In a robot's arm this plate carries a 40 mm servo motor above it and, on two M3 screws with 25 mm spacers, a 0.5 N m brake below it on the same shaft; the belt between them pulls up to about 60 N, 9° off the x axis. With the motor's axis as origin, the motor has a 30 mm pilot and M4 screws at (16.3, 16.3) and (−16.3, −16.3), the brake's screws are at (27.7, 4.4) and (−27.7, −4.4), and posts with M4 threads stand at (−20, −26), (24, −26) and (−26, 21). The belt is tensioned by moving the whole unit 2 mm either way along x, past a neighbouring 40 mm square motor centred on (4, 46), whose corners are cut away at the plate's height, for 7.6 mm along each side. 1,200 a year, indoors.

Motor and brake share a shaft, so they have to move together when the belt is tensioned. One plate holds both, and its three slots along x, 4.5 mm wide with 4 mm between end centres, do the adjusting.

Laser-cut S235, 4 mm thick, takes tapped M4 holes for the motor and M3 for the brake. Loose nuts would be hard to reach with the belt in place. The central hole of 30.3 mm receives the motor's pilot.

The outline is 67 mm long. Its long edge at y 22 leaves 4 mm to the neighbouring motor, whose side lies at y 26. Near that motor's rear corner the plate begins to step out to y 27, to surround the slot at (−26, 21). A full square corner would stand only 1.2 mm from that step and touch it at the end of the travel; the motor's cut corner keeps the gap at 4 mm. Tumbling takes off the burrs before zinc plating.

CAD program (FreeCAD, mm):

```python
"""Lift motor plate. Carries the lift motor above and the brake below; its slots tension the belt."""

import math
import FreeCAD as App
import Part
from FreeCAD import Vector

CLEAR = {3: 3.4, 4: 4.5, 5: 5.5, 6: 6.6, 8: 9}


def circle(d, count, first=0, centre=(0, 0)):
    turns = [math.radians(first + 360 * k / count) for k in range(count)]
    return [(centre[0] + d / 2 * math.cos(t), centre[1] + d / 2 * math.sin(t)) for t in turns]


LIFT_MOTOR = {"pilot": 30, "circle": 46, "screw": 4}  # 100 W, 40 mm servo flange; its shaft runs on into the brake
ROLL_MOTOR = {"pilot": LIFT_MOTOR["pilot"]}  # the neighbouring (roll) motor is longer by a brake of its own; only its pilot is used here, which is the same as the lift motor's
PLATE_T, SLOT_TRAVEL = 4, 4
LIFT_SLOTS = [(-20, -26), (24, -26), (-26, 21)]
BRAKE_SCREWS = circle(56, 2, 9)


def slots(spots, size=4):
    r, h = CLEAR[size] / 2, SLOT_TRAVEL / 2
    tools = []
    for x, y in spots:
        a, b = Vector(x - h, y - r, 0), Vector(x + h, y - r, 0)
        c, d = Vector(x + h, y + r, 0), Vector(x - h, y + r, 0)
        wire = Part.Wire([
            Part.LineSegment(a, b).toShape(),
            Part.Arc(b, Vector(x + h + r, y, 0), c).toShape(),
            Part.LineSegment(c, d).toShape(),
            Part.Arc(d, Vector(x - h - r, y, 0), a).toShape(),
        ])
        tools.append(Part.Face(wire).extrude(Vector(0, 0, PLATE_T)))
    return tools


def pierce(d, spots):
    return [Part.makeCylinder(d / 2, PLATE_T, Vector(x, y, 0)) for x, y in spots]


def motor_screws(motor):
    return circle(motor["circle"], 2, 45)


def motor_plate(corners, spots):
    points = [Vector(x, y, 0) for x, y in corners]
    plate = Part.Face(Part.makePolygon(points + points[:1])).extrude(Vector(0, 0, PLATE_T))
    upright = [e for e in plate.Edges if e.BoundBox.ZLength > PLATE_T / 2]
    plate = plate.makeFillet(5, upright)
    return plate.cut(pierce(ROLL_MOTOR["pilot"] + 0.3, [(0, 0)]) + slots(spots))


plate = motor_plate([(33, -32), (33, 22), (-13, 22), (-19, 27), (-34, 27), (-34, -32)], LIFT_SLOTS)
MOTOR_THREADS = pierce(LIFT_MOTOR["screw"], motor_screws(LIFT_MOTOR))
BRAKE_THREADS = pierce(3, BRAKE_SCREWS)

result = plate.cut(MOTOR_THREADS + BRAKE_THREADS)
Part.show(result)
```
